A servo's horn opens a drone's payload release by pulling a sliding pin, and this part joins the two.

Take the horn's pivot as datum. In the closed position the pin's cross pin lies 13.08 mm to the left and 6.25 mm up. At the horn there is a journal 4.8 mm in diameter and 2 mm long, between a 7 mm shoulder and a 5.7 mm screw head. At the other end is a fork in a 3.9 mm round pin: slot 0.8 mm wide, cross pin 1.5 mm, root 1.9 mm beyond it. That end must be able to enter a 5.5 mm bore together with the pin.

The pull is up to 37 N in a hard drop, and about 85 N if the servo stalls near open. Both ends swivel, through about 50° at the horn. It works in dust, and 1,500 are needed a year.

The two pivots are √(13.08² + 6.25²) = 14.5 mm apart, which fixes the length. The fork's 0.8 mm slot calls for 0.6 mm sheet. A flat part like this is quickest laser-cut, and 304 stainless needs no coating that would fill the slot; it is tumbled to take the edges off.

The small end is 3.6 mm across, so it stays within the pin's section and stops 0.1 mm short of the fork's root. Its eye is 1.7 mm, the big one 5 mm: 0.2 mm of play on each, so both can run as cut.

At the small eye 85 N over 1.14 mm² is 75 MPa of plain tension. But with that play the cross pin and the journal each load their ring at one point and bend it. The big ring is 1.75 mm wide, 8.5 mm across; the small one is 0.95 mm wide. As free rings, at 0.318 × force × mean radius over the section modulus, they would see about 300 and 400 MPa at stall. The shank stiffens both, and I estimate 225 MPa at the big eye, but annealed 304 is sure of only 205 MPa. So the sheet must be ordered quarter-hard, with a yield of at least 515 MPa, and a stall is to be tested. A hard drop brings at most 175 MPa. The shank needs only 3 mm.

CAD program (FreeCAD, mm):

```python
"""Link, drawn along +x from the horn's pivot, which is the origin; in the closed position it points left and 25.5 degrees up."""

import FreeCAD as App
import Part
from FreeCAD import Vector
from math import asin, atan2, cos, hypot, pi, sin, sqrt

WRIST_D = 1.5
LINK_L, LINK_T, LINK_W = 14.5, 0.6, 3
SMALL_END_D, BIG_END_D, BIG_EYE, LINK_BLEND = 3.6, 8.5, 5, 4  # the small end lies within the pin's section, the big end behind the horn
EYE_PLAY = 0.2  # both eyes run as cut
SMALL_EYE = WRIST_D + EYE_PLAY


def tangents(arcs):
    """The straight from each arc of an outline to the next: its start, its end and its heading."""
    lines = []
    for (x0, y0, r0), (x1, y1, r1) in zip(arcs, arcs[1:] + arcs[:1]):
        heading = atan2(y1 - y0, x1 - x0) + asin((r0 - r1) / hypot(x1 - x0, y1 - y0))
        lines.append((Vector(x0 + r0 * sin(heading), y0 - r0 * cos(heading), 0), Vector(x1 + r1 * sin(heading), y1 - r1 * cos(heading), 0), heading))
    return lines


def outline(arcs):
    """A face bounded by arcs joined by their tangents."""
    lines = tangents(arcs)
    edges = []
    for k, (start, end, heading) in enumerate(lines):
        x, y, r = arcs[k]
        _, before, previous = lines[k - 1]
        # a hollow arc, of negative radius, turns clockwise
        turn = (heading - previous) % (2 * pi) if r > 0 else -((previous - heading) % (2 * pi))
        middle = previous + turn / 2
        edges.append(Part.Arc(before, Vector(x + r * sin(middle), y - r * cos(middle), 0), start).toShape())
        edges.append(Part.LineSegment(start, end).toShape())
    return Part.Face(Part.Wire(edges))


def blend(hub_r, half_width, radius):
    """The centre of the hollow arc that leads from a round hub into an arm along x."""
    y = half_width + radius
    return sqrt((hub_r + radius) ** 2 - y**2) + 0.1, y


(BIG_X, SHANK_Y), (SMALL_X, _) = (blend(d / 2, LINK_W / 2, LINK_BLEND) for d in (BIG_END_D, SMALL_END_D))
LINK_OUTLINE = [
    (0, 0, BIG_END_D / 2),
    (BIG_X, -SHANK_Y, -LINK_BLEND),
    (LINK_L - SMALL_X, -SHANK_Y, -LINK_BLEND),
    (LINK_L, 0, SMALL_END_D / 2),
    (LINK_L - SMALL_X, SHANK_Y, -LINK_BLEND),
    (BIG_X, SHANK_Y, -LINK_BLEND),
]

link = outline(LINK_OUTLINE).extrude(Vector(0, 0, LINK_T))
link = link.cut(Part.makeCylinder(BIG_EYE / 2, LINK_T))
link = link.cut(Part.makeCylinder(SMALL_EYE / 2, LINK_T, Vector(LINK_L, 0, 0)))

result = link
Part.show(result)
```
